- Loose pan that carries a microplate in a heat sealer's drawer, catches spills, and lifts out for washing.
- Datum: floor of the tray's recess, and its centre. The recess is 133.6 x 91.6 mm and 4 deep; its floor is open over 92 x 72.
- Plates: foot 127.76 x 85.48 mm, wells' undersides 2.4 mm above the foot's edge. The wells, not the skirt, must take the force.
- In place of a plate, an adapter can stand in the pan. Its foot has the same outline, but is flat beneath. From 5 mm up it widens to 133 x 91.
- A lift table, 80 x 64 mm, waits 6 mm below the datum, then raises the pan. Its countersunk 6.3 mm holes at (-20, -24) and (20, 24) must centre the pan. At rest nothing may touch it.
- Sealing force: 300 N down.
- Yearly number: 1,500.

Force must go through the wells, so a pad of 108 x 72 mm rises inside the plate's skirt. Its top is 6 mm above the pan's underside. Round it runs a moat 3 mm deep, which leaves the skirt hanging 0.6 mm above the floor.

The moat also takes the spill. Filled to the rim, the empty pan holds (128.4 x 86.2 x 7 - 108 x 72 x 3) / 1,000 = 54 ml. With a plate in it, about the moat alone is left: (128.4 x 86.2 - 108 x 72) x 3 / 1,000 = 10 ml.

The rim stands 4 mm above the pad, 1 mm short of the adapter's wider part. The nest of 128.4 x 86.2 mm gives a plate 0.3 to 0.4 mm of play a side, with a 0.8 mm lead-in. Its corners run into 3 mm radii, so a round cutter can make them and the plate's corners stay free.

Two holes reamed to 5.98 mm grip 6 mm dowels by their fit alone. Standing out 4.5 mm, these clear the waiting table by 1.5.

The pan is milled from 6061, and anodised because it is washed often.

The model, in build123d:

```python
"""Support pan. Carries plates of 29 to 48 mm, or the adapter. It holds 54 ml when empty, but only about 10 ml of spill with a plate in it, and lifts out for washing."""

from build123d import *

DOWELS = [(-20, -24), (20, 24)]
DOWEL_D = 6
DOWEL_GRIP = 0.02
NEST_L = 128.4
NEST_W = 86.2
NEST_OUTSIDE, NEST_R, NEST_RIM, LEAD_IN, RELIEF_R, PAD, PAD_R = (133, 91), 4, 4, 0.8, 3, (108, 72), 3
RELIEF_AT = [(s * (NEST_L / 2 - 2), t * (NEST_W / 2 - 2)) for s in (-1, 1) for t in (-1, 1)]
PAN_H = 6
PAN_MOAT = 3


def nest(pad, moat):
    """The hollow of an SBS nest, with a lead-in and relieved corners. Its pad enters the plate's skirt and bears the wells; the moat round it keeps spills."""
    with BuildPart() as hollow:
        with BuildSketch(Plane.XY.offset(pad - moat)):
            Rectangle(NEST_L, NEST_W)
            with Locations(*RELIEF_AT):
                Circle(RELIEF_R)
        extrude(amount=moat + NEST_RIM)
        with BuildSketch(Plane.XY.offset(pad + NEST_RIM - LEAD_IN)):
            RectangleRounded(NEST_L, NEST_W, 1)
        extrude(amount=LEAD_IN, taper=-45)
        with BuildSketch(Plane.XY.offset(pad - moat)):
            RectangleRounded(*PAD, PAD_R)
        extrude(amount=moat, mode=Mode.SUBTRACT)
    return hollow.part


with BuildPart() as support:
    with BuildSketch():
        RectangleRounded(*NEST_OUTSIDE, NEST_R)
    extrude(amount=PAN_H + NEST_RIM)
    add(nest(PAN_H, PAN_MOAT), mode=Mode.SUBTRACT)
    with Locations(*DOWELS):  # reamed under size, for the dowels hang by their fit alone
        Hole((DOWEL_D - DOWEL_GRIP) / 2)

result = support.part
```
